In a servo clamp, a ball nut must push two slide blocks along together, and this part joins the three. Heights are from the clamp's bed, widths from its centre line. The nut's axis is 32 mm up; its body is 36 mm in diameter, and its flange, with six screw holes at 23.5 mm radius, lies on the blocks' side. The blocks' end faces stand at ±110 mm, each with two M10 threads, 80 and 130 mm up. Rail carriages pass below the blocks: they are 55 mm high and begin 75 mm from the centre line. A plate lies across the blocks at 155 mm. The nut pushes away from the blocks with 4,500 N when gripping, 6,700 at peak. Two clamps make a gripper, for 600 yokes a year.

The carriages give the yoke its T shape. Its arms start 58 mm up, 3 mm over the carriages, and a 90 mm wide tongue drops between them to the nut, ending 6 mm above the bed.

It is 20 mm thick aluminium 6061-T6. At peak each arm passes 3,350 N to screws 65 mm beyond the tongue's edge; on a section of 97 × 20 mm that is 34 MPa in bending.

The nut's body goes through a 36.4 mm hole, and its flange bears on the face toward the blocks. When the clamp grips, the flange presses straight on the yoke and its six M6 screws carry nothing extra. Four M10 screws pull the blocks along. The nut pulls below them, so the lower two take most: about 5 kN each at peak, if the yoke tips on its top edge.

Being flat, the part is laser-cut, with corners rounded to 4 mm, and drilled and tapped in a jig.

The part in FreeCAD (millimetres):

```python
"""Yoke, drawn lying flat: x runs across from the clamp's centre line, y is the height over its bed, and z = 0 is the face toward the blocks."""

import math
import FreeCAD as App
import Part
from FreeCAD import Vector


def polar(radius, angle):
    return radius * math.cos(math.radians(angle)), radius * math.sin(math.radians(angle))


def grid(xs, ys):
    return [(x, y) for x in xs for y in ys]


def symmetric(half):
    return [*half, *((-x, y) for x, y in half[::-1])]


CLEAR = {3: 3.2, 4: 4.5, 5: 5.5, 6: 6.6, 8: 9, 10: 11, 12: 13.5, 16: 17.5, 20: 22, 24: 25}  # ISO 273

THICK = 20  # plate thickness
CARRIAGE = (70, 112, 55, 7.5)  # width, length, height, and the gap under it
RAIL_OUT = 110
CARRIAGES_AT = (2, 118)
SLIDE_BLOCK = (80, 210, 100)
BLOCK_AT = Vector(RAIL_OUT, sum(CARRIAGES_AT) / 2, CARRIAGE[2] + SLIDE_BLOCK[2] / 2)
BRIDGE_UP = BLOCK_AT.z + SLIDE_BLOCK[2] / 2
SPINDLE_UP = 32
NUT_D = 36
NUT_HOLES = [polar(23.5, half + a) for half in (0, 180) for a in (-45, 0, 45)]
YOKE = symmetric([(45, 6), (45, 58), (130, 58), (130, BRIDGE_UP)])
YOKE_HOLES = grid((-RAIL_OUT, RAIL_OUT), (BLOCK_AT.z - 25, BLOCK_AT.z + 25))


def drill(spots, d):
    return [Part.makeCylinder(d / 2, THICK + 2, Vector(x, y, -1)) for x, y in spots]


corners = [Vector(x, y, 0) for x, y in YOKE]
radius = 4

piece = Part.Face(Part.makePolygon([*corners, corners[0]])).extrude(Vector(0, 0, THICK))
piece = piece.makeFillet(radius, [e for e in piece.Edges if e.BoundBox.ZLength > THICK / 2])

cuts = [
    *drill([(0, SPINDLE_UP)], NUT_D + 0.4),
    *drill(YOKE_HOLES, CLEAR[10]),
    *drill([(x, SPINDLE_UP + y) for x, y in NUT_HOLES], 6),  # tapped
]

result = piece.cut(cuts)
Part.show(result)
```
